- A service robot's base has a flat plastic deck at 255 mm height, with a computer housing rising from its middle. People put tools and boxes down on the strip left on either side.
- The part keeps such things from sliding off and from scratching the deck, which is plastic only 2.6 mm thick.
- Room, from the robot's middle plane: the housing's foot ends at 166 mm, and the deck's edge starts to round over at 202 mm. Lengthwise the strip is straight for 560 mm.
- Load: a few kilograms set down by hand; wiped daily with kitchen cleaner.
- One on each side, so 100 a year.

A soft, grippy surface that stands cleaning suggests EPDM rubber. The shape is flat, so it's cut by laser from 2 mm sheet, with no tool to pay for or store at a hundred a year.

The strip offers 36 mm between housing and rounded edge. The pad is 30 mm wide and sits in the middle of it, with 3 mm free on each side, so it lies wholly on the flat and no edge hangs over the curve. It's 440 mm long, within the straight part.

The corners have a 10 mm radius, because a square rubber corner is where wiping starts to peel a pad off. It's glued down over its whole face. Screws would need holes in the thin deck, and their heads would stand up where boxes are set down.

The model, in build123d:

```python
"""Deck pad. The origin is the middle of its glued face, 184 mm from the robot's middle plane; y runs lengthwise."""

import math
from build123d import *

PAD = (30, 440, 2)
Z = Vector(0, 0, 1)


def outline(points, plane=Plane.XY):
    """A polygon whose corners may carry a radius as a third number."""
    face = Face(Wire.make_polygon([p[:2] for p in points]))
    for p in (p for p in points if len(p) > 2):
        face = face.fillet_2d(p[2], [min(face.vertices(), key=lambda v: math.dist((v.X, v.Y), p[:2]))])
    return plane * face


def rounded(width, length, corner, z=0):
    return outline([(*p, corner) for p in ((-width / 2, -length / 2), (width / 2, -length / 2), (width / 2, length / 2), (-width / 2, length / 2))], Plane.XY.offset(z))


def finished(part):
    """The solid, with the list of its holes for the shop."""
    part.part.bores = getattr(part, "bores", [])
    return part.part


with BuildPart() as part:
    extrude(rounded(*PAD[:2], 10), PAD[2], Z)

result = finished(part)
```
